A drum on our robot arm has driver holes in its roof that must be closed once the bolts below are tight. The drum's axis is level, its outside radius 79 mm and its inside radius 75. The holes come in pairs: two vertical 14 mm holes, 38 mm to the side of the axis and 24 mm apart along it. There is one pair on each side, and one part should close a pair.

From the middle of the pair, the inner bore runs on for only 20 mm toward one end, where the wall thickens. Leads and a drive fill the drum up to a radius of 68 mm. The outside gets wiped, splashed with frying oil and hosed at low pressure, and it should look unbroken. The closure stays in for good. Volume: 200 a year.

The plug goes in from inside: a flange behind the wall stops it from coming out, and a bond keeps it from being pushed in. Two round pins on one flange close both holes and keep each other from turning.

The pins are 13.6 mm, which leaves 0.2 mm all round for sealant, and their ends are cut to the drum's 79 mm radius so that they lie flush. The flange is 2 mm thick and curved to the 75 mm bore, so it stays 5 mm clear of the leads. It laps the holes by 3 mm at the sides but only 0.5 mm at the ends: at 39 mm long it reaches 19.5 mm from the middle, and the bore ends at 20.

PA12 printed from powder gives these curved faces without a tool, and it takes paint to match the drum. The shape is symmetrical, so the same part serves both sides.

CAD program (FreeCAD, mm):

```python
"""Turret plug. Shuts two access holes flush with the drum; bonded in from inside with sealant."""

import FreeCAD as App
import Part
from FreeCAD import Vector

WALL = 4  # cast walls
LARGE_HUB_R = 79
TURRET_SCREW_X = 38
TURRET_SCREW_Y = (5, -19)
ACCESS_D, PLUG_RIM, PLUG_T, PLUG_PLAY = 14, 3, 2, 0.4  # holes in the drum's roof for the driver, and their plugs
FAR = 120  # beyond any drum's end
ALONG_Y = Vector(0, 1, 0)  # the drum's axis


def drum(d):
    return Part.makeCylinder(d / 2, 2 * FAR, Vector(0, -FAR, 0), ALONG_Y)


x, y, bore = TURRET_SCREW_X, (TURRET_SCREW_Y[0] - TURRET_SCREW_Y[1]) / 2, 2 * (LARGE_HUB_R - WALL)
width, length = ACCESS_D + 2 * PLUG_RIM, 2 * y + ACCESS_D + 1

plug = Part.makeBox(width, length, FAR, Vector(x - width / 2, -length / 2, 0))
upright = [e for e in plug.Edges if e.BoundBox.ZLength > FAR / 2]
plug = plug.makeFillet(PLUG_RIM, upright)
plug = plug.common(drum(bore))

rods = [Part.makeCylinder((ACCESS_D - PLUG_PLAY) / 2, FAR, Vector(x, side, 0)) for side in (y, -y)]
plug = plug.multiFuse(rods).removeSplitter()
plug = plug.common(drum(2 * LARGE_HUB_R))
plug = plug.cut(drum(bore - 2 * PLUG_T))

result = plug.removeSplitter()
Part.show(result)
```
